Riders set the spring preload of this shock absorber by turning a collar with a hook spanner. Design that collar; the yearly need is 60,000.

It turns on a painted steel jacket, 46.5 mm across. Two lugs stand opposite each other on the jacket, 3 mm proud and 6.5 mm wide, with round upper ends. The spring stands on top of the collar: its end turn is ground flat and reaches from 48 to 68 mm across. On the hardest setting the spring's seat lies 23 mm above the lugs' tops.

We want at least four settings over at least 8 mm of height, each held by the spring alone, with a firm stop at both ends. The spring presses with up to 4,700 N. Stay within 85 mm across. It lives in mud and salt, greased at assembly.

I draw the collar from 3 mm S355 sheet as a flanged cup, pierce the bottom and open it into a skirt. That costs far less than turning it from bar.

**Skirt:** 47.2 mm inside, free to turn on the painted jacket, and 26.5 mm long. Its lower edge is the cam, with one track for each lug. Five hollows, 35 degrees and 2.5 mm apart, give 10 mm of lift in 140 degrees. The other 40 degrees of each half turn hold the stop teeth. Hollows of 4 mm radius fit the lugs' round ends. Their flanks slope at 28 degrees, far too steep for greased steel to stick on, so the spring pulls the lug home. A crest 2 mm high guards the way back to each softer setting.

**Flange:** flat under the spring out to 64 mm. Five ears reach 72 mm for the spanner, stepped down 1.2 mm to clear the spring's edge.

The cam is cut after drawing, then the collar is zinc plated.

The model, in FreeCAD:

```python
"""Cam collar. The spring stands on z = 0. The skirt's edge is the cam. The flange's ears, for a hook spanner, are stepped down clear of the spring."""

from math import asin, cos, degrees, radians, sin, tan
import FreeCAD as App
import Part
from FreeCAD import Vector

LUG_L = 16
LUG_AT = 60
COLLAR_BORE, COLLAR_T, COLLAR_L, COLLAR_BEND, FLANGE_D, SEAT_AT = 47.2, 3, 26.5, 2.5, 72, 91
EARS, EAR_START, EAR_W, EAR_H, EAR_R, EAR_STEP, EAR_RAMP = 5, 27, 18.5, 4, 1.2, 1.2, 1.5
CAM_STEPS, CAM_PITCH, CAM_RISE = 5, 35, 2.5  # settings; degrees and lift from one to the next
CAM_SLOPE, CAM_RAMP, CAM_REACH, SOFT_STOP, HARD_STOP = 28, 9.5, 13, 5.6, 3.7
CAM_R, CREST_R, TOOTH_R, TOOTH_TIP_R = 4, 8, 3, 1
COATS_T = 0.05  # paint and zinc between lug and cam
CAM_LIFT = (CAM_STEPS - 1) * CAM_RISE
CAM_SINK = CAM_R / cos(radians(CAM_SLOPE)) - CAM_R
CAM_CREST = CAM_RAMP * tan(radians(CAM_SLOPE)) - CAM_SINK - CAM_RISE
X, Y, Z = Vector(1, 0, 0), Vector(0, 1, 0), Vector(0, 0, 1)


def outline(points, across):
    """A closed face through corners (u, v) or (u, v, radius), u along across and v along Z. The first corner is sharp."""
    corners = [across * p[0] + Z * p[1] for p in points]
    edges, at = [], corners[0]
    for i in range(1, len(points)):
        corner = start = end = corners[i]
        if len(points[i]) == 3:
            radius = points[i][2]
            back = (corners[i - 1] - corner).normalize()
            ahead = (corners[(i + 1) % len(corners)] - corner).normalize()
            half = back.getAngle(ahead) / 2
            start = corner + back * (radius / tan(half))
            end = corner + ahead * (radius / tan(half))
            middle = corner + (back + ahead).normalize() * (radius / sin(half) - radius)
        edges.append(Part.LineSegment(at, start).toShape())
        if len(points[i]) == 3:
            edges.append(Part.Arc(start, middle, end).toShape())
        at = end
    edges.append(Part.LineSegment(at, corners[0]).toShape())
    return Part.Face(Part.Wire(edges))


def cam_notches():
    """The cuts that make the cam: angle round the collar, outline (across, along the axis), and whether it runs through both tracks."""
    slope, low = tan(radians(CAM_SLOPE)), -2 * COLLAR_L

    def tooth(flank, radius, apex):
        return [(CAM_REACH, -COLLAR_L), (flank, -COLLAR_L, radius), (flank, apex - flank * slope, radius)]

    for step in range(CAM_STEPS):
        hollow = LUG_AT + LUG_L / 2 + COATS_T - SEAT_AT + CAM_LIFT - step * CAM_RISE
        apex, crest = hollow + CAM_SINK, hollow - CAM_RISE - CAM_CREST
        last = step == CAM_STEPS - 1  # the softest and the hardest step each lie beside a stop tooth
        ramp = [(CAM_REACH, crest), (CAM_RAMP, crest, CREST_R)]
        ahead = tooth(HARD_STOP, TOOTH_TIP_R, apex) if last else ramp
        behind = ramp if step else tooth(SOFT_STOP, TOOTH_R, apex)
        notch = [(-CAM_REACH, low), (CAM_REACH, low), *ahead, (0, apex, CAM_R), *[(-u, *rest) for u, *rest in behind[::-1]]]
        if step and not last:
            yield step * CAM_PITCH, notch, True
        else:
            yield from ((step * CAM_PITCH + track, notch, False) for track in (0, 180))


def collar_face(inset, length=COLLAR_L, rim=FLANGE_D / 2 + EAR_H):
    """The collar's outer face (inset 0) or inner face (inset COLLAR_T), from the skirt's edge to the untrimmed flange's."""
    r, top, root = COLLAR_BORE / 2 + COLLAR_T - inset, inset - COLLAR_T, FLANGE_D / 2 - EAR_H
    return [(r, -length), (r, top, COLLAR_BEND + inset), (root, top), (root + EAR_RAMP, top - EAR_STEP), (rim, top - EAR_STEP)]


def polar(r, angle):
    """The point at a radius and an angle in degrees."""
    return Vector(r * cos(radians(angle)), r * sin(radians(angle)), 0)


def flange_rim():
    """The flange's outline with its ears, as deep as the collar."""
    tip, root = FLANGE_D / 2, FLANGE_D / 2 - EAR_H
    tip_half, root_half = (degrees(asin(EAR_W / 2 / r)) for r in (tip, root))
    pitch = 360 / EARS
    edges = []
    for ear in range(EARS):
        mid = EAR_START + ear * pitch
        edges += [
            Part.LineSegment(polar(root, mid - root_half), polar(tip, mid - tip_half)).toShape(),
            Part.Arc(polar(tip, mid - tip_half), polar(tip, mid), polar(tip, mid + tip_half)).toShape(),
            Part.LineSegment(polar(tip, mid + tip_half), polar(root, mid + root_half)).toShape(),
            Part.Arc(polar(root, mid + root_half), polar(root, mid + pitch / 2), polar(root, mid + pitch - root_half)).toShape(),
        ]
    rim = Part.Face(Part.Wire(edges)).extrude(Z * -COLLAR_L)
    upright = [e for e in rim.Edges if abs(e.Vertexes[0].Z - e.Vertexes[-1].Z) > COLLAR_L / 2]
    return rim.makeFillet(EAR_R, upright)


profile = outline(collar_face(0) + collar_face(COLLAR_T)[::-1], X)
part = profile.revolve(Vector(0, 0, 0), Z, 360).common(flange_rim())
for angle, notch, through in cam_notches():
    face, depth = outline(notch, Y), FLANGE_D / 2
    if through:
        face.translate(X * -depth)
        depth = FLANGE_D
    cutter = face.extrude(X * depth)
    cutter.rotate(Vector(0, 0, 0), Z, angle)
    part = part.cut(cutter)

result = part.removeSplitter()
Part.show(result)
```
